This part joins a flooded end frame of an underwater vehicle to the end flange of its pressure hull. The frame's lengthwise members are welded to its outer face.

Sizes from the hull's axis:
- Flange: flat, with twelve M8 threads at radius 335 mm, at 22.5°, 41.5° and 67.5° from the horizontal in each quarter.
- On the nose end's flange the heads of 24 hull bolts stand at the same radius, 15° apart from 0°. They are 13 mm across and 8 mm high, and must stay untouched when the frame comes off. The tail end's flange has none; one part must fit both.
- The hull's neck, 620 mm across, passes through the part.
- Frame members occupy radii 319 to 359 mm.
- Skin inside: radius 359 mm.
- At the nose end, an 8 mm sonar cable passes each flank at 342 mm along a normal 17° below horizontal, 58 mm above that normal.

Worst load: a flooded end of 430 kg, centred 600 mm out, snatched at 2 g. That is 8.4 kN and 5.1 kNm. Sea water. 12 a year.

A flat ring does the whole job, so it is laser-cut from 12 mm 6061-T6 plate, which welds to the frame, and then drilled.

The bore is 636 mm. That clears the hull's neck by 8 mm all round and still backs the frame members over their full depth. The rim, at 358.8 mm, stays just inside the skin.

Twelve 9 mm holes take the frame's M8 bolts. As an evenly loaded circle the worst bolt sees 4 × 5,100 / (12 × 0.67) = 2.5 kN. Bolts near a frame member will see more, but an M8 of A4-70 yields at about 16 kN.

Another 24 holes of 15 mm pass over the hull bolts' heads. The plate is thicker than the heads are high, so they lie sunk and the ring seats flat on the flange. An 18 mm notch in each flank passes the sonar cable. The rim also has a flat on each flank and two notches at the top.

The model, in CadQuery:

```python
"""Base ring. Its large holes pass over the heads of the hull's bolts.

Z runs outward along the hull's axis, from 0 on the flange; Y is up.
"""

import math
import cadquery as cq

BODY_R = 365
SKIN = 6
SONAR_TILT = 17
SONAR_SEAT = 350
LOOM_Y, LOOM_DEPTH = 58, 342  # the array cable's notch in the rings
FRAME_R = BODY_R - SKIN - 0.2
JOINT_R, JOINT_BOLTS = 335, 24
FRAME_BOLT_ANGLES = (22.5, 41.5, 67.5)  # from the horizontal in each quarter; the middle bolt stands beside a frame member, except in the nose end's lower quarters
SADDLE_W = 40
SADDLE_H = 20
SADDLE_Y = 40
SADDLE_Z = 333
WEB = 12
BASE_BORE = 636
CLEARANCE = {3: 3.4, 4: 4.5, 5: 5.5, 6: 6.6, 8: 9, 10: 11}


def polar(r, angle):
    return r * math.cos(math.radians(angle)), r * math.sin(math.radians(angle))


def both(*angles):
    """Port angles with their starboard twins."""
    return [twin for angle in angles for twin in (angle, 180 - angle)]


FRAME_SEATS = [polar(JOINT_R, side * angle) for side in (1, -1) for angle in both(*FRAME_BOLT_ANGLES)]


def ring_outline(bore, thickness):
    """The hull's own rings share this outline, and carry sonar beams on the flats and lifting bars in the top notches. Here both stay empty."""
    ring = cq.Workplane("XY").circle(FRAME_R).circle(bore / 2).extrude(thickness)
    ring = ring.cut(
        cq.Workplane("XY").center(0, SADDLE_Z + SADDLE_H + 9).rect(2 * SADDLE_Y, 20).extrude(thickness)
    )
    for side, angle in ((1, -SONAR_TILT), (-1, 180 + SONAR_TILT)):
        flat = cq.Workplane("XY").center(SONAR_SEAT + 20, 0).rect(40, 400).extrude(thickness)
        loom = cq.Workplane("XY").center(LOOM_DEPTH + 20, side * LOOM_Y).slot2D(40 + 18, 18).extrude(thickness)
        saddle = (
            cq.Workplane("XY")
            .center(side * SADDLE_Y, SADDLE_Z + 30)
            .rect(SADDLE_W + 19, 60)
            .extrude(thickness)
            .edges("|Z")
            .fillet(9)
        )
        ring = (
            ring.cut(flat.rotate((0, 0, 0), (0, 0, 1), angle))
            .cut(loom.rotate((0, 0, 0), (0, 0, 1), angle))
            .cut(saddle)
        )
    return ring


result = (
    ring_outline(BASE_BORE, WEB)
    .faces(">Z")
    .workplane(origin=(0, 0, WEB))
    .pushPoints(FRAME_SEATS)
    .hole(CLEARANCE[8])
    .faces(">Z")
    .workplane(origin=(0, 0, WEB))
    .polarArray(JOINT_R, 0, 360, JOINT_BOLTS)
    .hole(15)
)
```
